Rain has to be wiped off a robot camera's flat window, 45 mm across and flush with the plate around it, by an arm on a servo shaft 39 mm below the window's centre. The 4 mm shaft stands 12 mm out of the plate and has a flat that starts 2 mm up; it swings 90 degrees and can stall at 0.3 N m if the blade freezes fast. Under the arm goes a leaf spring, 4 mm wide and 0.3 mm thick, held by M2 screws 10.5 and 15 mm from the shaft, which presses a blade 6 mm high, from 16 to 63 mm out, on the glass with 1 N. Yearly need: 200.

Milling from 6061 bar suits 200 small arms a year: hub and arm come out in one piece, and the shaft's bore is reamed true.

The hub is 13 mm across and starts 1 mm above the plate, so it turns free. Its top is level with the shaft's end at 12 mm. An M3 set screw from behind, at 6 mm height, presses on the shaft's flat.

The arm is 5 mm wide and 3 mm thick. Its underside is 9 mm above the glass, which leaves 3 mm over the blade for the spring to work in. It reaches 68 mm from the shaft and covers the whole blade.

A frozen blade is the worst case: 0.3 N m at 39.5 mm is 7.6 N sideways. It enters the arm through the spring's two screws, and at the inner M2 hole it makes about 19 MPa, far below what the alloy bears. Rounded corners join arm and hub.

The model, in CadQuery:

```python
"""Wiper arm."""

import cadquery as cq

WIPER_L = 68
WIPER_SHAFT_D = 4
WIPER_HUB_D = 13
WIPER_TOP = 12
WIPER_SCREW_Z = 6
WIPER_ARM = (5, 3)
WIPER_ARM_Z = WIPER_TOP - WIPER_ARM[1]
LEAF_SCREWS = [(0, 10.5), (0, 15)]

hub = cq.Workplane("XY", origin=(0, 0, 1)).circle(WIPER_HUB_D / 2).extrude(WIPER_TOP - 1)

screw = (
    cq.Workplane("XZ", origin=(0, 0, WIPER_SCREW_Z))
    .circle(3 / 2)
    .extrude(WIPER_HUB_D / 2)
)

arm = (
    cq.Workplane("XY", origin=(0, WIPER_L / 2 + 1, WIPER_ARM_Z))
    .box(WIPER_ARM[0], WIPER_L - 2, WIPER_ARM[1], centered=(True, True, False))
    .edges("|Z")
    .fillet(2.4)
    .union(hub)
    .edges("|Z")
    .filter(lambda e: 5 < e.Center().y < 7)
    .fillet(3.5)
    .faces(">Z")
    .workplane(origin=(0, 0, WIPER_TOP))
    .hole(WIPER_SHAFT_D)
    .faces(">Z")
    .workplane(origin=(0, 0, WIPER_TOP))
    .pushPoints(LEAF_SCREWS)
    .hole(2, WIPER_ARM[1])
    .cut(screw)
)

result = arm
```
